- Joins a gearmotor to a lead screw in a small linear drive.
- Datum: the rear face of the screw's bearing block.
- Screw journal: 6 mm, ends 14 mm behind the datum, with a flat 0.5 mm deep over its last 10 mm.
- Motor shaft: 8 mm, its tip 18 mm behind the datum, with a flat 0.5 mm deep from the tip on.
- The motor's block starts 26 mm behind the datum and has a 22 mm bore round the shaft.
- Both shafts are held by their own bearings, so they need a common axis.
- 0.6 N m, 60 rpm, both directions. The bearings take the thrust.
- Leads pass close by: nothing may stand proud while it turns.
- 400 a year.

At 60 rpm and 0.6 N m a plain rigid sleeve will do, provided that its two bores are true to each other. So it is turned from stainless bar, and both bores are reamed in one chucking: 6 mm through, then 8 mm for 11 mm from the motor's end.

It is 25 mm long and sits from 3 to 28 mm behind the datum. The journal then enters 11 mm and the motor shaft 10, with a 4 mm gap between their ends. The last 2 mm run inside the motor block's bore.

An M4 set screw presses on each flat. On the smaller journal, 0.6 N m at 2.5 mm is 240 N. The outside is 16 mm, so that a screw 4 mm long, seated on its flat, ends below the surface at both places and catches no lead.

The model, in FreeCAD:

```python
"""Coupling. Z = 0 is its end on the screw's journal, 3 mm behind the datum; Z points to the motor."""

import FreeCAD as App
import Part
from FreeCAD import Vector

LEAD_IN = 0.5
SCREW_BEARING = (6, 10.2, 19, 6)
COUPLING_L = 25
COUPLING_D = 16
COUPLING_BORE = 11
MOTOR_SHAFT = 8
UP = Vector(0, 0, 1)
CLEAR = 1  # how far a cutter stands out of the surface


def drill(part, holes):
    """Drills the part that is being built."""
    for at, out, d, depth in holes:
        part = part.cut(Part.makeCylinder(d / 2, depth + CLEAR, at - out * depth, out))
    return part


# at, out, d, depth
COUPLING_HOLES = [(Vector(0, COUPLING_D / 2, z), Vector(0, 1, 0), 4, 6) for z in (5, COUPLING_L - 6)]

coupling = Part.makeCylinder(COUPLING_D / 2, COUPLING_L)
coupling = coupling.makeChamfer(LEAD_IN, [e for e in coupling.Edges if isinstance(e.Curve, Part.Circle)])
coupling = coupling.cut(Part.makeCylinder(SCREW_BEARING[0] / 2, COUPLING_L + 2 * CLEAR, Vector(0, 0, -CLEAR)))
coupling = drill(coupling, [(Vector(0, 0, COUPLING_L), UP, MOTOR_SHAFT, COUPLING_BORE), *COUPLING_HOLES])

result = coupling
Part.show(result)
```
